Two M8 inductive switches stand upright against the side of a gripper, and each needs a holder that lets the user slide it to depth and lock it with a hexagon key. The holder's back sits in a shallow pocket 19.4 mm wide and 16 mm high, its corners rounded to a radius of 1.7 mm; from that back the switch's axis is 5 mm out and centred across the pocket, and two M2.5 threads, 7.5 mm apart in height, lie 6.5 mm to one side of the axis, on the left at one switch and on the right at the other. Nothing may stand more than 12.5 mm out from the pocket, the shop buys no moulds, and 2,400 holders are needed a year.

The holder must clamp a round switch without marking it, and one part should serve both sides. I mill it from 7075-T6 bar and anodise it black.

It is a block 19 × 15.6 × 11.5 mm, with 0.2 mm of play round it in the pocket, which also keeps it from turning. An 8 mm bore takes the switch. A 1 mm slit runs from the bore to one side, and an M2.5 screw across the slit closes the bore on the switch. Its thread is in the back half of the block, so no nut is needed.

The two fixing screws pass through the other, solid side, so clamping does not disturb them. All screw heads are counterbored below the front face. The block is symmetrical in height, so turned upside down it fits the second switch.

The part in build123d (millimetres):

```python
"""Sensor bracket. Its back lies on z = 0; the sensor passes along y, and the clamp is on the +x side."""

import math
from build123d import *

EDGE = 0.3  # broken edges and lead-ins
CLEAR = {2.5: 2.9, 3: 3.4, 6: 6.4}
POINT = 140  # of the drills
BRACKET_X = 35.5
BRACKET_T = 11.5
BRACKET_W = 19
BRACKET_H = 15.6
BRACKET_R = 1.5
SENSOR_X = 40.5
SENSOR_D = 8
SLIT_W = 1
BRACKET_SCREW_Y = 6.5
BRACKET_SCREW_PITCH = 7.5
BRACKET_SEAT_D = 4.8
BRACKET_SEAT_DEPTH = 3.3
CLAMP_SEAT_DEPTH = 2.6


def over(x, y, z):
    return Plane((x, y, z), x_dir=(1, 0, 0), z_dir=(0, 0, 1))


def cone_of(d):
    """Height of a drill's point."""
    return d / 2 / math.tan(math.radians(POINT / 2))


def hole(places, *steps, point=True, lead=0):
    """A stepped hole down from each plane, to subtract. steps: (diameter, depth), widest first; lead: its chamfer."""
    mouth = steps[0][0] / 2
    outline, top = [(0, 0), (mouth + lead, 0)], lead
    for d, depth in steps:
        outline += [(d / 2, -top), (d / 2, -depth)]
        top = depth
    outline.append((0, -top - point * cone_of(steps[-1][0])))
    section = Face(Wire.make_polygon([(r, 0, z) for r, z in dict.fromkeys(outline)]))
    tool = Solid.revolve(section, 360, Axis.Z)
    return [place.location * tool for place in places]


sensor = SENSOR_X - BRACKET_X
with BuildPart() as bracket:
    with BuildSketch():
        RectangleRounded(BRACKET_W, BRACKET_H, BRACKET_R)
    extrude(amount=BRACKET_T)
    chamfer(bracket.faces().filter_by(Plane.XY).edges(), EDGE)
    with BuildSketch(Plane.XZ):
        with Locations((0, sensor)):
            Circle(SENSOR_D / 2)
            Rectangle(BRACKET_W, SLIT_W, align=(Align.MIN, Align.MIN))
    extrude(amount=BRACKET_H, both=True, mode=Mode.SUBTRACT)
    add(hole([over(-BRACKET_SCREW_Y, up * BRACKET_SCREW_PITCH / 2, BRACKET_T) for up in (1, -1)],
             (BRACKET_SEAT_D, BRACKET_SEAT_DEPTH), (CLEAR[2.5], BRACKET_T)), mode=Mode.SUBTRACT)
    add(hole([over(BRACKET_SCREW_Y, 0, BRACKET_T)],
             (BRACKET_SEAT_D, CLAMP_SEAT_DEPTH), (CLEAR[2.5], BRACKET_T - sensor - SLIT_W / 2), (2.5, BRACKET_T)), mode=Mode.SUBTRACT)

result = bracket.part
```
